This is the top surface of the left outer wing on a 60 kg cargo drone. Tube spars are sized to carry the bending; the skin gives the shape and closes the wing against twist.

Datum: root leading edge, on the parting plane.

- Length 1,710. Chord 350 at the root and 218 at the tip, whose leading edge lies 380 further forward.
- Height above the plane: 35 at the root and 19 at the tip, at a third of the chord.
- It meets a lower skin along both edges. A strip of glass tape backs the glue inside the leading edge.
- Plywood ribs and five lengthwise plywood webs, glued to it, support it about every 50 mm over the inner wing.
- The aileron's hinge line starts 264 aft and sweeps 15.5° forward. The aileron runs from 715 to 1,750 along it and needs 2 mm at its ends and 6 mm ahead of the line.
- Strain at 2.5 g: an estimated 0.25 % in ASA, where a thinner outer tube takes over from the root tube.
- Sun, salt and rain; surface up to 60 °C.
- 30 a year, without steel moulds.

A shallow shell 1.7 m long, at 30 a year, suits glass cloth and epoxy laid up by hand: one cheap mould, a vacuum bag, a warm cure, then trimming and routing. The skin rises only 35 mm from the parting plane and has no undercut, so it lifts straight off.

The wall is 1 mm. Vacuum-formed ASA would stand sun and rain, even where its paint is scratched. But between supports about 50 mm apart, 1 mm of it is estimated to buckle at 0.23 % strain, against 0.25 % at 2.5 g. Heat adds to that: from 20 to 60 °C, ASA grows about 0.35 % more than the plywood it would be glued to, and much of that becomes squeeze. So an ASA skin would buckle, and then hold the wing less stiffly against twist.

Glass cloth and epoxy is about eight times as stiff, so it takes bending off the outer tube, and it grows little more than the plywood: load and heat together strain it by an estimated 0.1 %. Half of the cloth lies at 45° to the span, against twist, and the warm cure keeps the resin stiff at 60 °C. This skin is about 0.3 kg heavier than 1 mm of ASA, its paint must be kept whole against the sun, and the margin still needs a test. The lower skin's designer is asked for the same cloth and resin, also 1 mm thick, because both skins close the wing together. ASA would have to be about 1.6 mm thick just to reach its buckling limit under load and heat together, with no margin, and would add as much weight.

Both long edges end in flat lands, 1 mm wide, on the parting plane, which give the lower skin a face to bond to. The tape backs that narrow joint at the leading edge. The aileron opening is routed afterwards with 2 mm corner radii, 1,039 mm along the hinge line. The skin starts 0.3 mm outside the root plane, which keeps it clear of the inner wing's end.

CAD program (build123d, mm):

```python
"""Left upper skin."""

import math
from collections import namedtuple
from functools import cache
from build123d import *

SKIN = 1.0  # glass cloth and epoxy
SEAM = 0.09  # half the glue line between an upper and a lower skin
ROUTED_R = 2  # corners of routed openings
CLEAR = {3: 3.4, 4: 4.5, 5: 5.5, 6: 6.6}  # ISO 273 medium
FAR = 3000
DATUM_Z = 405
BUTTOCKS = [
    # sections of the body: x, leading edge, trailing edge, crest, height, depth, and fullness of chin, back and belly
    (0, -775, 630, 40, 235, 105, 4.0, 9.0, 3.0),
    (72, -743, 628, 44, 226, 104, 3.9, 7.0, 3.0),
    (118, -670, 624, 52, 207, 102, 3.7, 4.8, 2.9),
    (156, -560, 616, 64, 180, 98, 3.4, 3.5, 2.8),
    (184, -432, 608, 80, 153, 92, 3.1, 2.9, 2.7),
    (205, -302, 601, 100, 130, 85, 2.8, 2.6, 2.5),
    (224, -175, 594, 124, 110, 76, 2.5, 2.4, 2.4),
    (250, -58, 584, 152, 89, 63, 2.3, 2.2, 2.2),
    (305, 34, 560, 184, 66, 44, 2.1, 2.1, 2.1),
    (405, 73, 517, 205, 49, 30, 2.0, 2.0, 2.0),
    (520, 74, 467, 197, 41, 23, 2.0, 2.0, 2.0),
    (638, 54, 419, 171, 37, 20, 2.0, 2.0, 2.0),
    (753, 26, 376, 141, 35, 19, 2.0, 2.0, 2.0),
]
SPAR_Y = 135
SPAR_Z = 9
KINK_X = 797
LOCK_AT, LOCK_HOLE = 200, 13
ROOT_X, DIHEDRAL, SPAR_SWEEP, HINGE_SWEEP = 780, 9, 14, 15.5
PANEL = 1710
WING_ROOT = (0, 350, 35, 19)  # leading edge, chord, height, depth
WING_TIP = (-380, 218, 19, 10)
CREST = 0.33
ROOT_GAP = 0.3
HINGE_Y = 264
HINGE_Z = 2.7
AILERON, AILERON_GAP, AILERON_END_GAP = (715, 1750), 6, 2
SERVO_BAY = 1313
SERVO_WINDOW = 60
COVER_SCREWS = 72
SERVO_CASE = (-30, 10)
SERVO_MID = sum(SERVO_CASE) / 2
LINK = 48
BODY = Pos(0, 0, DATUM_Z)
WING = BODY * Pos(ROOT_X, BUTTOCKS[-1][1]) * Rot(0, -DIHEDRAL, 0)
SPAR = BODY * Pos(KINK_X, SPAR_Y, SPAR_Z) * Rot(0, -DIHEDRAL, 0) * Rot(0, 0, -SPAR_SWEEP)
HINGE_IN_WING = Pos(0, HINGE_Y, HINGE_Z) * Rot(0, 0, -HINGE_SWEEP)
HINGE = WING * HINGE_IN_WING
ADD, CUT, KEEP = Mode.ADD, Mode.SUBTRACT, Mode.INTERSECT
ALL = (-FAR, FAR)


def disc(d, z0, z1, at=((0, 0),), mode=ADD):
    """A round boss or hole from z0 to z1, at each place."""
    with Locations(*at), Locations((0, 0, (z0 + z1) / 2)):
        Cylinder(d / 2, abs(z1 - z0), mode=mode)


def slab(x, y, z, at=((0, 0),), mode=ADD):
    """A block between two values on each axis, at each place."""
    with Locations(*at), Locations(tuple(sum(pair) / 2 for pair in (x, y, z))):
        Box(*(abs(b - a) for a, b in (x, y, z)), mode=mode)


def routed(width, length, at, radius=ROUTED_R):
    """An opening with round corners, cut right through along z."""
    with BuildSketch(*at) as opening:
        RectangleRounded(width, length, radius)
    extrude(opening.sketch, FAR / 10, both=True, mode=CUT)


def corners(width, length):
    return [(x * width / 2, y * length / 2) for x in (-1, 1) for y in (-1, 1)]


def spot(place, x=0, y=0, z=0):
    return (place * Pos(x, y, z)).position


def way(place, x=0, y=0, z=0):
    return spot(place, x, y, z) - spot(place)


Row = namedtuple("Row", "le te crest top belly chin back rear wall")
Form = namedtuple("Form", "row stations heels")
SECTION_POINTS = 30
SKIN_HEELS = (SKIN / 2, SKIN / 2)
SECTION_TURN = 0.85 * math.pi  # crowds a section's points toward its leading edge


def tapered(root, tip, span, wall, past=0):
    """A straight-tapered surface between two aerofoils, lofted a little past both."""
    def row(x):
        le, chord, top, belly = (a + (b - a) * x / span for a, b in zip(root, tip))
        return Row(le, le + chord, le + CREST * chord, top, belly, 2, 2, 2, wall)
    return Form(row, (-past, span + past), SKIN_HEELS)


WING_FORM = tapered(WING_ROOT, WING_TIP, PANEL, SKIN, past=10)


def on_form(form, x, v, side):
    """A point of the upper (side 1) or lower (-1) surface; v runs from 0 at the leading edge to 1 at the trailing edge."""
    r = form.row(x)
    share = (1 - math.cos(SECTION_TURN * v)) / (1 - math.cos(SECTION_TURN))
    y = r.le + (r.te - r.le) * share
    size, front, rear = (r.top, 2, r.back) if side > 0 else (r.belly, r.chin, r.rear)
    if y < r.crest:
        rise = math.sqrt(max(1 - ((r.crest - y) / (r.crest - r.le)) ** front, 0))
    else:
        run = (y - r.crest) / (r.te - r.crest)
        rise = 1 - run ** rear * (3 - run) / 2
    return Vector(x, y, side * (SEAM + size * rise + r.wall * share))


def slopes_of(form, x, v, side, step=0.001):
    """The spanwise tangent and the outward normal."""
    spanwise = (on_form(form, x + step, v, side) - on_form(form, x - step, v, side)).normalized()
    chordwise = (on_form(form, x, min(v + step, 1), side) - on_form(form, x, max(v - step, 0), side)).normalized()
    return spanwise, spanwise.cross(chordwise).normalized() * side


def touch(form, x, y, side, depth=0):
    """The tangent plane over or under x, y, at a depth below the surface."""
    aim = Vector(x, y)
    for _ in range(6):
        r = form.row(aim.X)
        v = math.acos(1 - (1 - math.cos(SECTION_TURN)) * (aim.Y - r.le) / (r.te - r.le)) / SECTION_TURN
        normal = slopes_of(form, aim.X, v, side)[1]
        point = on_form(form, aim.X, v, side) - normal * depth
        aim += Vector(x - point.X, y - point.Y)
    return Plane(point, x_dir=Vector(0, 1, 0).cross(normal), z_dir=normal)


def section_curve(form, x, side, depth, rim):
    """Half a section at a depth below the surface, ending at the height rim."""
    points = []
    for k in range(SECTION_POINTS + 1):
        spanwise, normal = slopes_of(form, x, k / SECTION_POINTS, side)
        point = on_form(form, x, k / SECTION_POINTS, side) - (normal if k else Vector(spanwise.Y, -spanwise.X)) * depth
        if x in (form.stations[0], form.stations[-1]):
            point += spanwise * ((x - point.X) / spanwise.X)
        points.append(point)
    points[0] = Vector(points[0].X, points[0].Y, side * rim)
    points[-1] = Vector(x, form.row(x).te - (depth or form.heels[side > 0]), side * rim if depth > 0 else points[-1].Z)
    return Edge.make_spline(points[::1 if rim else side], parameters=list(range(SECTION_POINTS + 1)))


@cache
def skin_of(form, side):
    """The upper or lower skin, with flat lands at both edges."""
    sections = []
    for x in form.stations:
        outer, inner = (section_curve(form, x, side, depth, SEAM) for depth in (0, form.row(x).wall))
        heel = Vector(x, form.row(x).te, side * SEAM)
        sections.append(Wire([outer, Edge.make_line(outer @ 1, heel), Edge.make_line(heel, inner @ 1), inner, Edge.make_line(inner @ 0, outer @ 0)]))
    return Solid.make_loft(sections)


WING_IN_HINGE = HINGE_IN_WING.inverse()
LOCK_IN_WING = WING.inverse() * SPAR * Pos(LOCK_AT, 0)
SERVO_BAY_IN_WING = HINGE_IN_WING * Pos(SERVO_BAY, SERVO_MID - LINK)
AILERON_CUT = (AILERON[1] - AILERON[0] + 2 * AILERON_END_GAP, 200)
AILERON_CUT_IN_WING = HINGE_IN_WING * Pos(sum(AILERON) / 2, AILERON_CUT[1] / 2 - AILERON_GAP)


def tray_in_hinge():
    """The servo cover's upper face: it touches the lower skin and lies along the hinge line."""
    centre = spot(SERVO_BAY_IN_WING)
    seat = WING_IN_HINGE * Location(touch(WING_FORM, centre.X, centre.Y, -1, -0.2))
    normal = way(seat, z=-1)
    return Location(Plane(spot(seat), x_dir=(1, 0, 0), z_dir=(0, normal.Y, normal.Z)))


SERVO_TRAY = HINGE * tray_in_hinge()
TRAY_SCREWS = [SERVO_TRAY * Pos(x, y) for x, y in corners(COVER_SCREWS, COVER_SCREWS)]
TRAY_HOLES = [tuple(spot(WING.inverse() * p))[:2] for p in TRAY_SCREWS]


@cache
def wing_skin(side):
    with BuildPart() as skin:
        add(skin_of(WING_FORM, side))
        slab((ROOT_GAP, PANEL), ALL, ALL, mode=KEEP)
        routed(*AILERON_CUT, [AILERON_CUT_IN_WING])
        if side < 0:
            routed(SERVO_WINDOW, SERVO_WINDOW, [SERVO_BAY_IN_WING])
            disc(LOCK_HOLE, -50, 0, [LOCK_IN_WING], CUT)
            disc(CLEAR[3], -50, 0, TRAY_HOLES, CUT)
    return skin.part


result = wing_skin(1)
```
